A guard for the open front of a collet chuck, turning at 3,500 rpm in coolant. It keeps chips out of the collet and gives the workpiece a fixed face to seat on. Operators take it off at every collet change.

Datum is the cap's front face, forward positive. The cap has an M62 × 1 thread from −4.5 to −0.5 and a seating lip at −6, 58.8 mm inside; tighten with 10 N m. A sliding sleeve, 58.4 mm across, comes forward to −2.5. The collet's shoulder stands at 0 ± 0.9, up to 58.1 mm across, and some collets have a nose that goes on through, 40.2 mm across when closed empty and up to 42.1 mm when open. Bar up to 40 mm must pass. Coolant that gets in needs a way out. 400 a year.

Bar and collet nose set the bore: 42.4 mm leaves 1.2 mm a side round 40 mm bar, and about 0.2 mm round the nose of an open collet at the forward end of its setting. The inner face is at +1, so even a collet at the forward end of its setting clears it by 0.1 mm. One set a whole turn too far out keeps the ring from seating, which warns the operator.

The skirt is 58.8 mm inside and clears the sleeve by 0.2 mm a side. It seats on the cap's lip, so the front face always returns to the same place, 5 mm ahead of the cap.

A single 4 mm hole in the rim takes a pin spanner. It breaks into the skirt's bore and so drains the ring as well. The front edge has a 2.8 mm chamfer.

Stainless 303 stands up to coolant without a coating that handling would wear off. The ring is turned and threaded on the end of a tube, parted off and faced in soft jaws.

The model, in CadQuery:

```python
"""Nose ring.

Its axis is Z, forward positive, and z = 0 is its rear end, which seats on the cap's lip: 6 mm behind the cap's front face.
Names that start with X_ are stations from the chuck's mounting face, where the cap's front face is at 118.
"""

import cadquery as cq

BREAK = 0.3  # small edges
EDGE = 0.5  # edges and lead-ins of fits
COLLET_L = 110
X_COLLET = 8
X_SHOULDER = X_COLLET + COLLET_L  # the face of a plain collet, level with the cap's
SLEEVE_NOSE_D = 58.4
RING_D, X_RING_FACE, RING_EDGE = 62, 123, 2.8
RING_BORE_D, RING_BORE_EDGE = 42.4, 1
X_RING = 112
RING_SKIRT_BORE, X_RING_LIP = SLEEVE_NOSE_D + 0.4, X_SHOULDER + 1
SPANNER_HOLE_D, SPANNER_HOLE_DEPTH, X_SPANNER_HOLE = 4, 5, 120.2  # for a pin spanner; it also drains the ring

ring_r, bore_r, skirt_r = RING_D / 2, RING_BORE_D / 2, RING_SKIRT_BORE / 2
z_face, z_lip = X_RING_FACE - X_RING, X_RING_LIP - X_RING

# Points (radius, z), which run forward along the outside and back through the bore
NOSE_RING_SECTION = [
    (ring_r - EDGE, 0), (ring_r, EDGE),
    (ring_r, z_face - RING_EDGE), (ring_r - RING_EDGE, z_face),
    (bore_r + RING_BORE_EDGE, z_face), (bore_r, z_face - RING_BORE_EDGE),
    (bore_r, z_lip + BREAK), (bore_r + BREAK, z_lip),
    (skirt_r, z_lip),
    (skirt_r, BREAK), (skirt_r + BREAK, 0),
]

ring = cq.Workplane("XZ").polyline(NOSE_RING_SECTION).close().revolve(360, (0, 0, 0), (0, 1, 0))

spanner_hole = (
    cq.Workplane("YZ", origin=(ring_r, 0, X_SPANNER_HOLE - X_RING))
    .circle(SPANNER_HOLE_D / 2)
    .extrude(-SPANNER_HOLE_DEPTH)
)

result = ring.cut(spanner_hole)
```
